The drive housing of a gripper is open at the jaw end. This part closes it and positions two guide blocks inside. Origin: centre of the joint face, z into the housing, mm.

- Housing: 89 x 45 outside with corner radius 4; opening 82 x 27.8, widened to 42 over the middle 37 for the guide blocks, corner radius 5.2; M4 threads at ±39/±17.
- Guide blocks: 36.9 wide, standing on the joint face, inner ends at y ±6.5, M4 threads at ±7.5/±16.6. They must not creep inward within the play of their screws.
- A moving link dips to z -2.2 at x ±14 to ±36, 10.2 thick. Its middle, with side tongues, comes down to z 0.6.
- Grease must go in at the centre, through a hole that an M5 screw closes.
- The M4 heads, 7 x 2.8, may not stand out, as jaws swing nearby.
- 600 a year.

The link dips into the cover, so little thickness is left where it matters. I choose C45 steel: its stiffness is three times that of aluminium, for about 0.1 kg more. It is milled and zinc plated.

The plate is 5 mm thick. Two wells, 2.8 mm deep, clear the link's feet by about 0.6 mm and leave a floor of 2.2 mm. Eight screw seats, 3 mm deep, swallow the low heads.

A pilot 3 mm high, 0.1 mm smaller than the opening, centres the cover. It is cut away over the middle 24 mm for the link's waist and tongues. It is also cut back where the guide blocks stand. Between these cuts and the wells four ribs remain, 0.9 mm thick, whose outer faces lie at y ±6.5. The blocks' ends rest against them, so screw play can't let a block drift into the link. An M5 hole in the centre takes the grease screw.

The model, in build123d:

```python
"""Cover plate."""

from build123d import *

DEPTH = 45
LEAD_IN = 0.5
CASE_W = 89
CASE_R = 4
ROOM_L = 82
ROOM_W = 27.8
ROOM_R = 5.2
BAY_L = 37
PLATE_T = 5
CORNER_X, GUIDE_X, SCREW_Y, GUIDE_Y = 39, 7.5, 17, 16.6
SCREW_SEAT_D, SCREW_SEAT = 8.5, 3
PILOT_H, PILOT_PLAY, PILOT_GAP = 3, 0.1, 24  # the link's waist and tongues sink into the gap
GUIDE_SEAT_R = 4.2  # the ribs between these seats and the wells keep the guide blocks off the link
WELL_X, WELL_L, WELL_W, WELL_R, WELL_H = 23, 32, 11.2, 4.2, 2.8  # take the link's feet
GUIDE_TOE = 6.5
UP = (Align.CENTER, Align.CENTER, Align.MIN)


def four(x, y):
    return [(i * x, j * y) for i, j in ((1, 1), (-1, 1), (-1, -1), (1, -1))]


CORNER_SCREWS = four(CORNER_X, SCREW_Y)
GUIDE_SCREWS = four(GUIDE_X, GUIDE_Y)


def mouths(points, out):
    """Places for holes that open toward out."""
    return Locations(*[Plane(origin=p, z_dir=out) for p in points])


def level(points, z):
    return [(x, y, z) for x, y in points]


def end_edges(part, axis):
    """The outer edges of the two end faces along an axis."""
    flats = part.faces().filter_by(axis).sort_by(axis)
    return flats[0].outer_wire().edges() + flats[-1].outer_wire().edges()


def wells():
    with BuildSketch(Plane.XY.offset(-WELL_H)) as pair:
        with GridLocations(2 * WELL_X, 0, 2, 1):
            RectangleRounded(WELL_L, WELL_W, WELL_R)
    return pair.sketch


def guide_seats():
    with BuildSketch() as seats:
        with GridLocations(0, 2 * GUIDE_TOE + DEPTH, 1, 2):
            RectangleRounded(BAY_L + 2 * GUIDE_SEAT_R, DEPTH, GUIDE_SEAT_R)
    return seats.sketch


with BuildPart() as plate:
    with BuildSketch():
        RectangleRounded(CASE_W, DEPTH, CASE_R)
    extrude(amount=-PLATE_T)
    with BuildSketch():
        RectangleRounded(ROOM_L - PILOT_PLAY, ROOM_W - PILOT_PLAY, ROOM_R)
    extrude(amount=PILOT_H)
    chamfer(end_edges(plate, Axis.Z), LEAD_IN)
    Box(PILOT_GAP, DEPTH, PILOT_H, align=UP, mode=Mode.SUBTRACT)
    extrude(guide_seats(), PILOT_H, mode=Mode.SUBTRACT)
    extrude(wells(), WELL_H + PILOT_H, mode=Mode.SUBTRACT)
    with mouths(level(CORNER_SCREWS + GUIDE_SCREWS, -PLATE_T), (0, 0, -1)):
        CounterBoreHole(4.5 / 2, SCREW_SEAT_D / 2, SCREW_SEAT)
    Hole(5 / 2)  # M5; the drive is greased through it

result = plate.part
```
